Needed: 200,000 covers a year, two per toy, to close the gear case of a clip-in wheel module and keep out floor dust and hair.

Positions are in mm from the rotor axis (u along the toy and away from its middle, v up), with w outward from the toy's middle plane.

- The case's rim lies at w 11. Three 1.4 screws hold the cover at (±19.6, −24.3) and (8.6, −1.5), their heads at w 12.8.
- Three fixed pins, 1.5 in diameter, end at w 15: (−4.9, −5.3), (2.1, −9.0) and (0, −26.5). The cover supports these ends against up to 4 N of gear force.
- Gears on the pins reach w 12.7 and need slight end play.
- The roller on the last pin has radius 15.5 and must protrude below.
- A fixed round boss, 5.4 across, comes in along the rotor axis down to w 11.3. It widens outside w 15.6.
- A thumb presses here to push the module out.
- The module sits in a guard ring about the rotor axis, whose inner radius is 35.8 at its outer face.

A thumb pushes on this cover and it may be dropped, so it is a PP moulding with a 0.8 mm wall. Everything opens along w, so a plain two-part mould makes it.

The cover has two levels. Near the rotor axis its wall stays at w 13.9, below the widening boss, which enters through a 5.6 mm hole. Round the roller it rises to w 16.8 as a drum of 17.8 mm radius. The drum is cut off 35.3 mm from the rotor axis, 0.5 mm short of the ring's inner radius, so the tyre stands out by 42 − 35.3 = 6.7 mm.

Three blind sockets, 1.55 mm across, hold the pins' ends. They start at w 12.85, which leaves the gears 0.15 mm of play at this end, and run 0.2 mm past the pins so that the cover closes on its rim. A low boss marks the roller's axle. Two screws sit on ears and the third in a recess, all at w 12.8.

The model, in CadQuery:

```python
"""Gear cover B."""

from math import acos, atan2, cos, degrees, hypot, radians, sin, tan
import cadquery as cq

ROTOR_Z = 42
TYRE_R = 15.5  # as fitted
AXLE_V = TYRE_R - ROTOR_Z  # the roller's axle, under the rotor shaft
MODULE_WALL = 0.8
DRAFT = 1.0
GAP = 0.1  # half the room past a pin's end
LEAD = 0.3  # lead-in chamfers
SLIP = 0.05  # a pin's play in its socket, on the diameter
SMALL_CLEAR = 1.6
POD_BOSS = 5.4
MODULE = 0.4
PINION_Z = 10
CASE_R = 18
CASE_TOP_R = 12
CASE_TOP_V = -4
CASE_TRIM_R = 35.3
CASE_SPLIT = 11
CASE_STEP = 13.9
CASE_W1 = 16.8
CASE_EAR_W = 12.8
AXLE_BOSS, AXLE_BOSS_W = 5, 17.4
CASE_SCREWS = [(19.6, -24.3), (-19.6, -24.3), (8.6, -1.5)]
FIRST_Z, SECOND_Z, SECOND_PINION_Z, ROLLER_Z, FIRST_ANGLE = 26, 30, 22, 66, 227
FIRST_W = (6.8, 7.2, 8.4, 12.7)  # hub, wheel, pinion
GEAR_PIN = 1.5
GEAR_PIN_LONG = 12
GEAR_PIN_W = 3
SIDE_PLAY = 0.15


def polar(r, angle):
    return r * cos(radians(angle)), r * sin(radians(angle))


def turned(profile):
    """A solid of revolution about z from (radius, z) corners."""
    return cq.Workplane("XZ").polyline(profile).close().revolve(360, (0, 0, 0), (0, 1, 0))


def cone(x, y, root, tip, d, draft=DRAFT):
    """A round body of diameter d at its root that narrows toward its tip."""
    tip_r = d / 2 - abs(tip - root) * tan(radians(draft))
    return turned([(0, root), (d / 2, root), (tip_r, tip), (0, tip)]).translate((x, y, 0))


def rods(spots, root, tip, d):
    """Straight round bodies of diameter d."""
    return cq.Workplane("XY", origin=(0, 0, root)).pushPoints(spots).circle(d / 2).extrude(tip - root)


def bore(x, y, mouth, end, d, lead=LEAD):
    """A cored hole with a lead-in at its mouth."""
    way = 1 if end > mouth else -1
    return turned([(0, mouth), (d / 2 + lead, mouth), (d / 2, mouth + way * lead), (d / 2, end), (0, end)]).translate((x, y, 0))


def apart(a, b):
    return MODULE * (a + b) / 2


FIRST_AT = polar(apart(PINION_Z, FIRST_Z), FIRST_ANGLE)
_span = hypot(FIRST_AT[0], FIRST_AT[1] - AXLE_V)
_near, _far = apart(PINION_Z, SECOND_Z), apart(SECOND_PINION_Z, ROLLER_Z)
SECOND_ANGLE = degrees(atan2(AXLE_V - FIRST_AT[1], -FIRST_AT[0]) + acos((_near**2 + _span**2 - _far**2) / (2 * _near * _span)))
SECOND_AT = tuple(a + b for a, b in zip(FIRST_AT, polar(_near, SECOND_ANGLE)))
PIN_SPOTS = [FIRST_AT, SECOND_AT, (0, AXLE_V)]


def case_outline(z, wall=0.0):
    """The gear case: a round centred a little below the rotor shaft and a larger one about the roller, joined by tangents."""
    top, low = CASE_TOP_R - wall, CASE_R - wall
    lean = degrees(acos((CASE_R - CASE_TOP_R) / (CASE_TOP_V - AXLE_V)))
    (a, b), (c, d) = polar(top, 90 - lean), polar(low, 90 - lean)
    return (
        cq.Workplane("XY", origin=(0, 0, z))
        .moveTo(a, CASE_TOP_V + b)
        .threePointArc((0, CASE_TOP_V + top), (-a, CASE_TOP_V + b))
        .lineTo(-c, AXLE_V + d)
        .threePointArc((0, AXLE_V - low), (c, AXLE_V + d))
        .close()
        .val()
    )


def case_body(wall, root, tip):
    tip_wall = wall + abs(tip - root) * tan(radians(DRAFT))
    return cq.Workplane(obj=cq.Solid.makeLoft([case_outline(root, wall), case_outline(tip, tip_wall)], True))


def gear_cover_body(wall=0.0):
    foot = CASE_SPLIT - wall
    drum = (
        cq.Workplane("XZ")
        .moveTo(0, foot)
        .lineTo(CASE_R - 0.2 - wall, foot)
        .lineTo(CASE_R - 0.35 - wall, CASE_W1 - 0.6 - wall)
        .threePointArc((CASE_R - 0.53 - wall, CASE_W1 - 0.17 - wall), (CASE_R - 0.95 - wall, CASE_W1 - wall))
        .lineTo(0, CASE_W1 - wall)
        .close()
        .revolve(360, (0, 0, 0), (0, 1, 0))
        .translate((0, AXLE_V, 0))
    )
    return case_body(0.05 + wall, foot, CASE_STEP - wall).union(drum).intersect(cone(0, 0, foot, 20, 2 * (CASE_TRIM_R - wall)))


def make_gear_cover_b():
    cover = gear_cover_body()
    for u, v in CASE_SCREWS[:2]:
        cover = cover.union(cone(u, v, CASE_SPLIT, CASE_EAR_W, 4.3))
    cover = cover.union(cone(0, AXLE_V, CASE_W1, AXLE_BOSS_W, AXLE_BOSS, 10))
    cover = cover.cut(gear_cover_body(MODULE_WALL))

    inner_screw = CASE_SCREWS[2:]
    cover = cover.union(rods(inner_screw, CASE_SPLIT, CASE_STEP - 0.5, 4.8).intersect(gear_cover_body(MODULE_WALL / 2)))
    cover = cover.cut(rods(inner_screw, CASE_EAR_W, CASE_STEP, 3))
    cover = cover.cut(rods(CASE_SCREWS, CASE_SPLIT, CASE_EAR_W, SMALL_CLEAR))

    foot, end = FIRST_W[3] + SIDE_PLAY, GEAR_PIN_W + GEAR_PIN_LONG + 2 * GAP
    cover = cover.union(rods(PIN_SPOTS, foot, end + 0.9, GEAR_PIN + 2))
    for u, v in PIN_SPOTS:
        cover = cover.cut(bore(u, v, foot, end, GEAR_PIN + SLIP, 0.2))
    return cover.cut(bore(0, 0, CASE_STEP, CASE_STEP - MODULE_WALL, POD_BOSS + 0.2))


result = make_gear_cover_b()
```
